- Pulls the two plates of a folding rule's joint together, and lets them part while the joint swings.
- Its middle bears on a rivet collar, 4 mm across, around a 2.2 mm shank. Its tips bear on the flat floor of a plate's hollow, 29 x 7 mm with round ends. The hollow's walls slope out at 45°, to 30 x 8 mm at 0.5 mm above the floor.
- From collar to floor: 1.56 mm at rest, 1.11 while swinging, 0.91 if the joint is pried.
- Force: about 45 N at rest, no more than 80 N while swinging.
- Room on the collar's side: a well 30 mm long and 5.4 wide, with an 8 mm round at its middle, 1.8 mm deep from the hollow's floor.
- Life: 20,000 swings, greased, in a tool that gets damp.
- Quantity: 2.2 million a year.

In 0.91 mm of height, a single strip 0.8 mm thick still fits when the joint is pried. It is 28.4 mm long, close to the full length of the hollow, because length keeps the stress down.

The strip is 7.2 mm wide at the hole, where the moment is greatest, and tapers to 1 mm at the tips to spread the strain. Its rate is estimated at 67 N/mm. Each wing rises 5° as fitted and 4.5° more when free, or 0.68 mm, which gives 45 N at rest and 75 N swinging.

Across the hole the stress is 37.5 N x 14.2 mm / 0.52 mm³ = 1,020 MPa. The notch at the hole's edge adds to that. Leaving the notch out, the stress is highest at the neck, 5 mm out, where the strip is 3 mm wide: 37.5 N x 9.2 mm / 0.32 mm³ = 1,080 MPa, in hardened strip of about 1,400. The hole is an oval, 3.8 x 2.3 mm, to ease the notch, and its ends stay within the collar. The life needs a test.

It is stamped from hardened spring steel, stress-relieved and oiled. Plating could embrittle it.

CAD program (FreeCAD, mm):

```python
"""Leaf spring. As fitted: the middle lies on the rivet's collar at z = 0, the tips press on the floor of the plate's hollow."""

import FreeCAD as App
import Part
from FreeCAD import Vector
from math import cos, radians, sin, tan

PIVOT_HOLE = 2.3
SPRING_L, SPRING_W, SPRING_T = 28.4, 7.2, 0.8  # widest at the hole, where the moment is greatest
SPRING_CORNERS = [(1.3, SPRING_W / 2, 1.5), (4, 1.6, 5), (SPRING_L / 2, 0.5, 0.4)]  # x, y, radius of shoulder, neck and tip
EYE_SIDE_R, EYE_END_R, EYE_TAPER = 2.5, 0.7, 35  # its hole is oval to ease the notch, and ends within the rivet's collar
EYE_Y = PIVOT_HOLE / 2 + EYE_SIDE_R * (1 / cos(radians(EYE_TAPER)) - 1)
EYE_X = EYE_Y / tan(radians(EYE_TAPER))
EYE_CORNERS = [(EYE_X, 0, EYE_END_R), (0, EYE_Y, EYE_SIDE_R), (-EYE_X, 0, EYE_END_R), (0, -EYE_Y, EYE_SIDE_R)]
SPRING_FLAT, SPRING_BEND_R = 11, 4  # knees so far out that the wings stay on their tips
SPRING_ANGLE = 5
WING = (SPRING_L - SPRING_FLAT) / 2
SPRING_BOW = WING * sin(radians(SPRING_ANGLE))


def rounded_prism(corners, height):
    """Upright prism on z = 0 from corners (x, y, radius)."""
    points = [Vector(x, y, 0) for x, y, _ in corners]
    prism = Part.Face(Part.makePolygon(points + points[:1])).extrude(Vector(0, 0, height))
    for x, y, r in corners:
        middle = Vector(x, y, height / 2)
        edge = min(prism.Edges, key=lambda e: e.CenterOfMass.distanceToPoint(middle))
        prism = prism.makeFillet(r, [edge])
    return prism


def side_point(x, z):
    """Point on the side of the strip."""
    return Vector(x, -SPRING_W / 2, z)


knee, z = SPRING_FLAT / 2, SPRING_T / 2
tip = knee + WING * cos(radians(SPRING_ANGLE))

# bent strip, seen from the side: one half, then mirrored
sin_a, cos_a = sin(radians(SPRING_ANGLE)), cos(radians(SPRING_ANGLE))
sin_half, cos_half = sin(radians(SPRING_ANGLE / 2)), cos(radians(SPRING_ANGLE / 2))
outer_r = SPRING_BEND_R + SPRING_T
bend = knee - (SPRING_BEND_R + z) * tan(radians(SPRING_ANGLE / 2))  # where the flat ends, below the bend's centre

p1 = side_point(0, 0)
p2 = side_point(bend, 0)
p3 = side_point(bend + outer_r * sin_a, outer_r * (1 - cos_a))
p4 = side_point(tip + z * sin_a, z + SPRING_BOW - z * cos_a)
p5 = side_point(tip - z * sin_a, z + SPRING_BOW + z * cos_a)
p6 = side_point(bend + SPRING_BEND_R * sin_a, outer_r - SPRING_BEND_R * cos_a)
p7 = side_point(bend, SPRING_T)
p8 = side_point(0, SPRING_T)
outer_mid = side_point(bend + outer_r * sin_half, outer_r * (1 - cos_half))
inner_mid = side_point(bend + SPRING_BEND_R * sin_half, outer_r - SPRING_BEND_R * cos_half)

profile = Part.Wire([
    Part.LineSegment(p1, p2).toShape(),
    Part.Arc(p2, outer_mid, p3).toShape(),
    Part.LineSegment(p3, p4).toShape(),
    Part.LineSegment(p4, p5).toShape(),
    Part.LineSegment(p5, p6).toShape(),
    Part.Arc(p6, inner_mid, p7).toShape(),
    Part.LineSegment(p7, p8).toShape(),
    Part.LineSegment(p8, p1).toShape(),
])
strip = Part.Face(profile).extrude(Vector(0, SPRING_W, 0))
strip = strip.fuse(strip.mirror(Vector(0, 0, 0), Vector(1, 0, 0))).removeSplitter()

# outline and eye, seen from above
half = SPRING_CORNERS + [(x, -y, r) for x, y, r in reversed(SPRING_CORNERS)]
outline = half + [(-x, -y, r) for x, y, r in half]
height = SPRING_BOW + 2 * SPRING_T

result = strip.common(rounded_prism(outline, height)).cut(rounded_prism(EYE_CORNERS, height))
Part.show(result)
```
